Two facing strips drive a toy-sized swimming robot, and this is one of them; 40 are needed a year. Warmed and squeezed 14 mm shorter, it must keep that shape when cold, then straighten in water of 60 to 70 °C and push with at least 0.65 N when it is still 11 mm short; squeezing it hot may take no more than 1.6 N. Its ends are held in two blocks 35.55 mm apart, in pockets 2.9 mm deep that lie between 0.4 and 2.8 mm from the centre plane, where they must neither turn nor pull out. It must always bow away from its partner, and guides leave 12.6 mm of height.

The strip has to be hard when cold, rubbery when hot, and remember its length. Shape memory polyurethane (nearest grade TPU), cast and cross-linked, does this above 55 °C. I mill it from 12 mm plate, because cast plate holds no frozen stress that would shorten the strip at its first warming.

Thickness sets the force. As a clamped strut with a hot modulus of 8 N/mm², a strip 1.6 mm thick and 12 mm high pushes with 4π² × 8 × 4.1 / 35.55² = 1.0 N. At 1.2 mm it would be 0.43 N, too weak; at 2.0 mm it would be 2.0 N, too stiff to squeeze. A bow of 2.3 mm, cut in from the start, decides which way it buckles. Each end is a 2.2 mm bead that stands out 0.6 mm on the outer side only, so the inner faces can lie close together. A 1.5 mm radius leads into it, which cutters up to 3 mm across can follow.

CAD program (FreeCAD, mm):

```python
"""Muscle strip. Squeezed short when hot and then cooled, it keeps that deep bow until it is warmed again."""

import math
import FreeCAD as App
import Part
from FreeCAD import Vector

GLUE = 0.05
DEAD_CENTRE = 54.9
OFFSET = 7
SHUTTLE_X = DEAD_CENTRE + OFFSET
PAD_FLOOR = 6.1
STRIP, MUSCLE_HIGH, MUSCLE_BOW = 1.6, 12, 2.3
MUSCLE_REAR, MUSCLE_FRONT = 5.2, SHUTTLE_X - PAD_FLOOR - GLUE
WEDGE_SLOPE = 4.6
KEY_D, KEY_DEPTH, KEY_FILLET, KEY_WEB, KEY_PLAY = 2.2, 2.9, 1.5, 0.8, 0.1
STRIP_Y = KEY_WEB / 2 + KEY_PLAY
STRIP_FREE = MUSCLE_FRONT - MUSCLE_REAR - 2 * (WEDGE_SLOPE + KEY_DEPTH)
KEY_X, KEY_Y = STRIP_FREE / 2 + KEY_DEPTH - KEY_D / 2 - KEY_PLAY, STRIP_Y + KEY_D / 2


def edge(points):
    """A line through two points, or an arc through three."""
    curve = Part.Arc(*points) if len(points) == 3 else Part.LineSegment(*points)
    return curve.toShape()


def mirrored(points):
    """The same points on the other side of the middle, in reverse order."""
    return [Vector(-p.x, p.y, p.z) for p in reversed(points)]


def strip_end():
    """The rear end of the left strip from above: a bead at the origin, and a flat as far as the wedge's face."""
    r = KEY_D / 2
    face_x, top = KEY_X - STRIP_FREE / 2, STRIP - r
    # the fillet touches the bead and the top of the flat
    y = top + KEY_FILLET
    centre = Vector(math.sqrt((r + KEY_FILLET)**2 - y**2), y, 0)
    toward = Vector(centre).normalize()
    on_bead, on_flat = toward * r, Vector(centre.x, top, 0)
    middle = centre + (Vector(0, -1, 0) - toward).normalize() * KEY_FILLET
    return [
        [Vector(face_x, -r, 0), Vector(0, -r, 0)],
        [Vector(0, -r, 0), Vector(-r, 0, 0), on_bead],
        [on_bead, middle, on_flat],
        [on_flat, Vector(face_x, top, 0)],
    ]


def strip_outline():
    """The left strip from above, about the middle of the muscle: two ends, and between them a bow of tangent arcs."""
    free = STRIP_FREE / 2
    radius, turn = (free**2 + MUSCLE_BOW**2) / (4 * MUSCLE_BOW), 2 * math.atan2(MUSCLE_BOW, free)
    middle = STRIP_Y + STRIP / 2
    sides = []
    for out in (STRIP / 2, -STRIP / 2):
        rise = [
            Vector(-free + (radius - out) * math.sin(a), middle + radius - (radius - out) * math.cos(a), 0)
            for a in (0, turn / 2, turn)
        ]
        end = rise[-1]
        crest = [end, Vector(0, middle + MUSCLE_BOW + out, 0), Vector(-end.x, end.y, 0)]
        sides.append([rise, crest, mirrored(rise)])
    outer, inner = sides
    rear = [[p + Vector(-KEY_X, KEY_Y, 0) for p in points] for points in strip_end()]
    front = [mirrored(points) for points in reversed(rear)]
    back = [points[::-1] for points in reversed(inner)]
    return Part.Face(Part.Wire([edge(points) for points in rear + outer + front + back]))


outline = strip_outline().translated(Vector(0, 0, -MUSCLE_HIGH / 2))
result = outline.extrude(Vector(0, 0, MUSCLE_HIGH))
Part.show(result)
```
